- Guides cooling water in the jacket of a furnace chamber, so that it sweeps round the wall instead of rising straight to the outlet.
- Datum: the chamber's upright axis. The water space lies between the inner wall, 255 mm outside radius, and the jacket, 272 mm inside radius.
- It runs round the back of the chamber. At both ends it meets a flat flange, 70 mm in front of the axis.
- Two baffles lie level, one above the other. Water must pass the lower one at the right end only, and the upper one at the left end only.
- Air must be able to rise past the closed ends when the jacket fills.
- The jacket is slid on from above when the baffles are already fixed.
- Water at 1.8 bar, fed through a 10 mm bore; hardly any pressure difference across the baffle.
- 40 a year.

With almost no load, a baffle can be a flat strip of sheet. I cut it by laser from 3 mm stainless 304, which welds to the inner wall and doesn't rust in the water. It needs no bending, because it lies level and follows the wall's curve in its own plane.

At one end it stops 70 mm short of the flange. That opening is 70 x 17 = 1,190 mm², against 79 mm² in the 10 mm inlet, so it doesn't throttle the flow. At the other end 1 mm stays open, enough for air to escape upward. The same piece turned over serves the second level, with its opening on the other side.

The strip is 16.5 mm wide in a 17 mm space. The 0.5 mm left outside lets the jacket slide over it. Along about 920 mm this slit adds up to 460 mm², so some water takes a short cut. How evenly the wall is cooled is to be tested.

The part in build123d (millimetres):

```python
"""Body baffle."""

from build123d import *

UP = Vector(0, 0, 1)


def about(middle, half):
    return middle - half, middle + half


BORE_R, WALL_T, JACKET_R, JACKET_T = 250, 5, 275, 3
SPLIT_Y = -95
BODY_FLANGE_T = 25
BODY_Y = SPLIT_Y + BODY_FLANGE_T
BAFFLE_T = 3
BAFFLE_GAP = 70
CUT = Mode.SUBTRACT


def block(xs, ys, zs, r=0.0, mode=Mode.ADD):
    """A box between the given limits, its upright edges rounded by r."""
    with BuildSketch(Plane.XY.offset(zs[0])) as plan:
        with Locations((sum(xs) / 2, sum(ys) / 2)):
            Rectangle(abs(xs[1] - xs[0]), abs(ys[1] - ys[0]))
        if r:
            fillet(plan.vertices(), r)
    extrude(plan.sketch, zs[1] - zs[0], dir=UP, mode=mode)


flange_y = BODY_Y
side = 1

with BuildPart() as strip:
    Cylinder(JACKET_R - JACKET_T - 0.5, BAFFLE_T)
    Cylinder(BORE_R + WALL_T, BAFFLE_T, mode=CUT)
    for x, gap in ((-JACKET_R, 1), (JACKET_R, BAFFLE_GAP)):
        block((0, x), (-side * JACKET_R, flange_y + side * gap), about(0, BAFFLE_T), mode=CUT)

result = strip.part
```
